- Job: carry a strip of 26/6 staples inside a stapler's magazine and support them while the driver parts off the first one.
- Datum: hinge axis at the rear, x forward, z up.
- Magazine: 13 mm wide inside, floor at z −9. A front plate stands at x 155.
- Staples: 11.8 mm between legs, 6.35 mm high overall, wire 0.45 mm thick and 0.48 mm along the strip. They slide in from the rear under a hinge pin whose underside is at z −2.
- A pusher straddles the rail. Its 8 mm wide tab hangs inside, down to z −7.8, on a 2.5 mm rod at z −5. A latch closes the rear up to x 30.
- Welding jig: its pins pass with play through holes in magazine, rail and the lid above the staples, 3 mm at x 50 and 4 mm at x 130. It gauges the rail's front end from the front ends of the magazine's walls, at x 155.
- Loads: feed 4 N; about 150 N on the driver.
- 100,000 a year, fixed for life.

The staples need support under both ends of the crown, and the pusher's rod needs the middle free. A narrow channel, open upward, gives both. I fold it from 0.6 mm DC01 in a progressive die, spot weld its floor to the magazine and blacken the two together.

At 11 mm wide it leaves 0.4 mm inside each staple leg, and the tab has 9.8 mm inside. The height is caught between two limits. The crowns must pass under the hinge pin, and the legs must stay off the floor. With the rims at z −2.6, the crowns clear the pin by 0.15 mm and the legs clear the floor by 0.5 mm.

The front end stops 0.6 mm short of the front plate, which lets one 0.48 mm wire down but never two. At the rear, at x 32, the rims slope down 1.5 mm over 6 mm, so a new strip rides up onto them. Two holes fit the jig pins.

The model, in OpenSCAD:

```openscad
// Rail.

$fn = 96;

MAG_T = 1;
MAG_BOTTOM = -10;
CHUTE_X = 155;
RAIL_GAP = 0.6;
RAIL_T = 0.6;
RAIL_R = 0.6;
RAIL_W = 11;
RAIL_REAR = 32;
RAIL_TOP = -2.6;
RAIL_LEAD = [6, 1.5];
JIG_HOLES = [[50, 3], [130, 4]];  // [x, diameter]: magazine, rail and lid fit the welding jig one way only
MAG_FLOOR = MAG_BOTTOM + MAG_T;

eps = 0.01;

// A rectangle from back to rim, its two corners at the back rounded.
module trough(width, back, rim, radius) {
    hull() {
        for (side = [-1, 1])
            translate([side * (width / 2 - radius), back + radius])
                circle(r = radius);
        translate([-width / 2, back + radius])
            square([width, rim - back - radius]);
    }
}

// A straight channel along x, from the height of its back to that of its rim.
module channel(rear, front, width, back, rim, thickness, radius) {
    translate([rear, 0, 0])
        rotate([90, 0, 90])
            linear_extrude(front - rear)
                difference() {
                    trough(width, back, rim, radius + thickness);
                    trough(width - 2 * thickness, back + thickness, rim + eps, radius);
                }
}

// The slope at the rear of the rim, run long and drop high, extended past both ends.
module lead() {
    run = RAIL_LEAD[0];
    drop = RAIL_LEAD[1];
    rotate([90, 0, 0])
        linear_extrude(2 * RAIL_W, center = true)
            polygon([
                [RAIL_REAR - run, RAIL_TOP - 2 * drop],
                [RAIL_REAR + 2 * run, RAIL_TOP + drop],
                [RAIL_REAR - run, RAIL_TOP + drop]
            ]);
}

module rail() {
    difference() {
        channel(RAIL_REAR, CHUTE_X - RAIL_GAP, RAIL_W, MAG_FLOOR, RAIL_TOP, RAIL_T, RAIL_R);
        lead();
        for (hole = JIG_HOLES)
            translate([hole[0], 0, 2 * MAG_FLOOR])
                cylinder(h = -2 * MAG_FLOOR, d = hole[1]);
    }
}

rail();
```
